- Carries the type, payload and air pressure on the front of a pneumatic indexing table.
- Lies on a flat painted iron wall; the flat area is 170 mm wide and 54 mm high.
- Held by four grooved pins of 3 mm with round heads 5.2 mm across. Measured from the plate's centre they stand at ±51 mm sideways and ±21.5 mm up and down.
- No load beyond wiping; oil mist, chips and cleaning rags.
- Yearly need: 300.

Oil and rags would soon spoil a printed label, so the plate is 304 stainless, which needs no coating. It is cut by laser from 0.8 mm sheet, outline and holes in one pass, with no press tool for 300 a year.

A blank plate would leave out all three things it is there to tell: type, payload and air pressure. So three lines stand between the pin heads, with the type, 180-6 for the 180 mm dial and its six stations, the payload of 45 kg and the air pressure of 0.5 to 0.7 MPa. Their capitals are 5 mm high, and a marking laser engraves them 0.1 mm deep, so that rags don't wipe them off.

At 110 × 51 mm it fills most of the wall's height and leaves 3 mm of the flat free. The pin centres are then 4 mm from the edges, so the 5.2 mm heads sit 1.4 mm inside them. The holes are 3.3 mm: the pins grip in the iron, and the play takes up small errors between the four drilled holes. Corners of 2 mm radius don't catch a rag.

CAD program (build123d, mm):

```python
"""Nameplate."""

from build123d import *

LABEL_W = 110
LABEL_H = 51
LABEL_T = 0.8
LABEL_EDGE = 4
LABEL_HOLE_D = 3.3
LABEL_TEXT = [("Indexing table 180-6", 12), ("Payload 45 kg", 0), ("Air 0.5 to 0.7 MPa", -12)]  # each line, and its height from the centre
LABEL_FONT = 7  # makes capitals 5 high
LABEL_ENGRAVED = 0.1
LABEL_PINS = [(a * (LABEL_W / 2 - LABEL_EDGE), b * (LABEL_H / 2 - LABEL_EDGE)) for a in (-1, 1) for b in (-1, 1)]


def rounded_box(x0, x1, y0, y1, radius):
    with BuildSketch() as box:
        with Locations(((x0 + x1) / 2, (y0 + y1) / 2)):
            RectangleRounded(x1 - x0, y1 - y0, radius)
    return box.sketch


def label_plan():
    return rounded_box(-LABEL_W / 2, LABEL_W / 2, -LABEL_H / 2, LABEL_H / 2, 2)


with BuildPart() as plate:
    with BuildSketch():
        add(label_plan())
        with Locations(*LABEL_PINS):
            Circle(LABEL_HOLE_D / 2, mode=Mode.SUBTRACT)
    extrude(amount=LABEL_T)
    # laser-engraved in the front face
    with BuildSketch(Plane.XY.offset(LABEL_T)):
        for line, y in LABEL_TEXT:
            with Locations((0, y)):
                Text(line, font_size=LABEL_FONT)
    extrude(amount=-LABEL_ENGRAVED, mode=Mode.SUBTRACT)

result = plate.part
```
